On a rope-climbing robot, this piece carries one sprung wheel arm on an end plate. With x outward from the rope's axis and y up from the bottom of a seat 14 mm wide and 1 mm deep in the plate, M4 screws come through the plate at x = 55 and 65.5, the arm's 6 mm pivot screw lies at (74.3, 14.7) in flanged bushes 6 × 8 × 6 with 1 mm flanges, between fork cheeks 16 mm apart, and a 9 mm threaded sleeve for the spring's screw sits with its flange at (98.8, 57), its axis rising 25° from x. A bridge joins the cheeks on the wheel's side of the pivot: in the normal position its face is parallel to the sleeve's axis and 17 mm from the pivot's centre, and ends 17 mm past that centre toward the sleeve; this piece must clear it through the whole swing. The arm's 5 mm stop screw, 12 mm from the pivot and at (81.6, 24.3) in the normal position, must end the swing 5° toward the rope and 9° away; the spring pushes on the sleeve with up to 460 N, the wheel pushes outward with 330 N at y = 54, and 480 are needed a year.

The load runs from the sleeve round to the pivot and down to the foot, all in one plane, so I mill a flat C-shaped piece from 6061-T6 plate. It is 13.8 mm thick: with two 1 mm bush flanges that fills 15.8 of the fork's 16 mm, and it drops into the 14 mm seat, which keeps it square.

The ear that holds the sleeve is 6 mm deep. At its root, 460 N about 11 mm away gives some 60 MPa, well below yield, and a 5.5 mm inner radius eases the corner.

The stop is a plain hole. A 5 mm screw moving 7° each way on a 12 mm radius needs 5 + 2 × 12 × sin 7° = 7.9 mm, centred 2° off the normal position.

The C's throat lies 12 mm from the pivot's centre, 5 mm short of the bridge. With the wheel 9° away from the rope, the bridge's corner comes in to 17 × cos 9° − 17 × sin 9° = 14.1 mm, so 2.1 mm stays free.

The foot runs from x = 50.5 to 86. The wheel tips it about its outer end, so both M4 threads, 9 mm deep, sit toward the rope. One set-up cuts both the pivot bore and the stop hole, which keeps the swing true.

CAD program (FreeCAD, mm):

```python
"""Pivot bracket."""

import math
import FreeCAD as App
import Part
from FreeCAD import Vector

FRAME_Z = 39
PLATE_T = 6
TAP_DEPTH = 9
AXLE_R, AXLE_Z, ARM_TILT = 45, 98, 25
PIVOT = (48, 10)
BUSH_D = 8
SWING = (-5, 9)
BRIDGE_X = (7, 31)
STOP_ARM = 12
STOP_ANGLE = 118
STOP_HOLE_D = 7.9
SCREW_X = 20
BRACKET_W, BRACKET_FOOT, BRACKET_SCREWS, BRACKET_SEAT, BRACKET_EAR = 13.8, (50.5, 86), (55, 65.5), 1, (50, 56)
BRACKET_INNER_R = 5.5
SLEEVE_D = 9
LEAD_IN = 0.3


def polar(radius, angle, about=(0, 0)):
    return about[0] + radius * math.cos(math.radians(angle)), about[1] + radius * math.sin(math.radians(angle))


def rounded(*corners):
    """A closed wire through (point, radius) corners, each rounded to its radius."""
    arcs = []
    for i, (point, radius) in enumerate(corners):
        if not radius:
            arcs.append((point, None, point))
            continue
        back = (corners[i - 1][0] - point).normalize()
        ahead = (corners[(i + 1) % len(corners)][0] - point).normalize()
        half = back.getAngle(ahead) / 2
        reach = radius / math.tan(half)
        middle = point + (back + ahead).normalize() * (radius / math.sin(half) - radius)
        arcs.append((point + back * reach, middle, point + ahead * reach))
    edges = []
    for i, (start, middle, end) in enumerate(arcs):
        if middle is not None:
            edges.append(Part.Arc(start, middle, end).toShape())
        edges.append(Part.LineSegment(end, arcs[(i + 1) % len(arcs)][0]).toShape())
    return Part.Wire(edges)


def lead_in(d, point, direction):
    """The chamfer at the mouth of a bore that runs from point along direction."""
    return Part.makeCone(d / 2 + LEAD_IN, d / 2 - LEAD_IN, 2 * LEAD_IN, point, direction)


STOP_HOLE_AT = polar(STOP_ARM, STOP_ANGLE - sum(SWING) / 2, PIVOT)
PLATE_OUT = FRAME_Z + PLATE_T


def blind_thread(d, depth, point, direction):
    """A tapped hole from point along direction, with the drill's run-on."""
    core = {2: 1.6, 3: 2.5, 4: 3.3, 5: 4.2}[d] / 2
    thread = Part.makeCylinder(d / 2, depth, point, direction)
    run_on = Part.makeCylinder(core, 1.5, point + direction * depth, direction)
    tip = Part.makeCone(core, 0, 0.36 * core, point + direction * (depth + 1.5), direction)
    return thread.multiFuse([run_on, tip]).removeSplitter()


FOOT_Z = PLATE_OUT - BRACKET_SEAT
ARM_IN_BRACKET = App.Placement(Vector(AXLE_R, AXLE_Z - FOOT_Z, 0), App.Rotation(Vector(0, 0, 1), ARM_TILT - 90))


def in_bracket(x, y):
    return ARM_IN_BRACKET.multVec(Vector(x, y, 0))


def through_hole(d, at):
    return Part.makeCylinder(d / 2, BRACKET_W + 2, at - Vector(0, 0, BRACKET_W / 2 + 1))


def bracket_outline():
    throat = BRIDGE_X[1] + 5
    return rounded(
        (Vector(BRACKET_FOOT[0], 0, 0), 0),
        (Vector(BRACKET_FOOT[1], 0, 0), 0),
        (in_bracket(throat + 2, BRACKET_EAR[1]), 4),
        (in_bracket(SCREW_X - 7, BRACKET_EAR[1]), 1),
        (in_bracket(SCREW_X - 7, BRACKET_EAR[0]), 1),
        (in_bracket(throat - 3, BRACKET_EAR[0]), BRACKET_INNER_R),
        (in_bracket(throat, BRACKET_EAR[0] - 6), BRACKET_INNER_R),
        (in_bracket(throat, PIVOT[1] - 2), 4),
        (Vector(BRACKET_FOOT[0], 14, 0), 4),
    )


profile = Part.Face(bracket_outline())
profile.translate(Vector(0, 0, -BRACKET_W / 2))
bracket = profile.extrude(Vector(0, 0, BRACKET_W))

pivot = in_bracket(*PIVOT)
bracket = bracket.cut(through_hole(BUSH_D, pivot))
for side in (-1, 1):
    bracket = bracket.cut(lead_in(BUSH_D, pivot + Vector(0, 0, side * BRACKET_W / 2), Vector(0, 0, -side)))

bracket = bracket.cut(through_hole(STOP_HOLE_D, in_bracket(*STOP_HOLE_AT)))

sleeve_hole = Part.makeCylinder(
    SLEEVE_D / 2,
    BRACKET_EAR[1] - BRACKET_EAR[0] + 0.5,
    in_bracket(SCREW_X, BRACKET_EAR[1]),
    ARM_IN_BRACKET.Rotation.multVec(Vector(0, -1, 0)),
)
bracket = bracket.cut(sleeve_hole)

for r in BRACKET_SCREWS:
    bracket = bracket.cut(blind_thread(4, TAP_DEPTH, Vector(r, 0, 0), Vector(0, 1, 0)))

result = bracket.removeSplitter()
Part.show(result)
```
